- This wheel takes the drive from a servo's motor pinion and hands it to a smaller pinion on its own axis.
- Driver: 7 teeth, module 0.3, 20 degrees, profile shift +0.6, axis 5.1 away, up to 24,500 rpm. Reduction 3.86:1.
- Carrier: brass pinion whose seven teeth are turned down to stubs 2.4 across, with a chamfered end and a shoulder at z 0.5. Datum z 0 is the wheel's underside.
- Stall torque 8.1 mN m, both directions.
- Fixed floor at z -0.15; another wheel turns above z 0.75.
- Little slack is wanted, but the mesh must never bind.
- Runs in grease. 30,000 a year.

Seven teeth and 3.86:1 call for 27. Their profile shift is -0.6, equal and opposite to the driver's, which puts the pair at exactly 0.3 x 34 / 2 = 5.1 mm. The tip circle comes out at 8.34 mm.

I turn the wheel from brass bar and hob it separately from its pinion, since a hob could not run out beside a wheel. The hole is a plain reamed 2.38 mm. Pressed over the 2.4 mm stubs, it is gripped as by a knurl. At stall the stubs share 8.1 / 1.2 = 7 N, about 1 N each, so a toothed hole would be wasted work here.

The wheel is 0.5 mm thick, up to the shoulder, and leaves 0.25 mm to the wheel above. Its teeth are cut 0.02 mm thin for backlash.

The part in build123d (millimetres):

```python
"""Bottom wheel."""

import math
from collections import namedtuple
from build123d import *

well_z = 13.9  # the floor of the gear room
thrust_h = 0.15
play = 0.05
Gear = namedtuple("Gear", "teeth shift thin tip_d z0 z1")
module = 0.3
pressure_angle = 20
backlash = 0.02
bottom_wheel = Gear(27, -0.6, backlash, 8.34, well_z + thrust_h, 14.55)
bottom_seat_d = 2.4
grip = 0.02


def polar(r, angle):
    return r * math.cos(angle), r * math.sin(angle)


def root_d(gear):
    return module * (gear.teeth - 2.5 + 2 * gear.shift)


def half_tooth(gear, r, thinner=0.0):
    """Half the angle that a tooth spans at radius r."""
    alpha, pitch_r = math.radians(pressure_angle), module * gear.teeth / 2
    beta = math.acos(min(pitch_r * math.cos(alpha) / r, 1))
    thickness = module * (math.pi / 2 + 2 * gear.shift * math.tan(alpha)) - gear.thin - thinner
    return thickness / (2 * pitch_r) + math.tan(alpha) - alpha - math.tan(beta) + beta


def teeth_sketch(gear):
    """Involute teeth, the first one on +x."""
    root, tip, step = root_d(gear) / 2, gear.tip_d / 2, 2 * math.pi / gear.teeth
    start = max(root, module * gear.teeth / 2 * math.cos(math.radians(pressure_angle)))
    flank = [(r, half_tooth(gear, r)) for r in (start, (start + tip) / 2, tip)]
    foot, edges = flank[0][1], []
    for k in range(gear.teeth):
        up, down = ([polar(r, k * step + side * half) for r, half in flank] for side in (-1, 1))
        edges += [Edge.make_three_point_arc(*up), Edge.make_three_point_arc(up[2], polar(tip, k * step), down[2]), Edge.make_three_point_arc(*down[::-1])]
        gap = [polar(root, k * step + foot), polar(root, (k + 0.5) * step), polar(root, (k + 1) * step - foot)]
        if start - root > 0.03:
            edges += [Edge.make_line(down[0], gap[0]), Edge.make_three_point_arc(*gap), Edge.make_line(gap[2], polar(start, (k + 1) * step - foot))]
        else:
            edges.append(Edge.make_three_point_arc(down[0], gap[1], polar(start, (k + 1) * step - foot)))
    return Face(Wire(edges))


def seat_outline(pinion, seat_d):
    """Corners of the toothed hole that grips a pinion's stub teeth."""
    inner, outer, step = root_d(pinion) / 2 + play, (seat_d - grip) / 2, 2 * math.pi / pinion.teeth
    tooth = [(inner, -1), (outer, -1), (outer, 1), (inner, 1)]
    return [polar(r, k * step + side * half_tooth(pinion, r, thinner=grip)) for k in range(pinion.teeth) for r, side in tooth]


gear = bottom_wheel
seat_d = bottom_seat_d
toothed_for = None

with BuildPart() as part:
    extrude(teeth_sketch(gear), gear.z1 - gear.z0, dir=(0, 0, 1))
    with BuildSketch():
        if toothed_for:
            Polygon(*seat_outline(toothed_for, seat_d), align=None)
        else:
            Circle((seat_d - grip) / 2)
    extrude(amount=gear.z1 - gear.z0, mode=Mode.SUBTRACT)

result = part.part
```
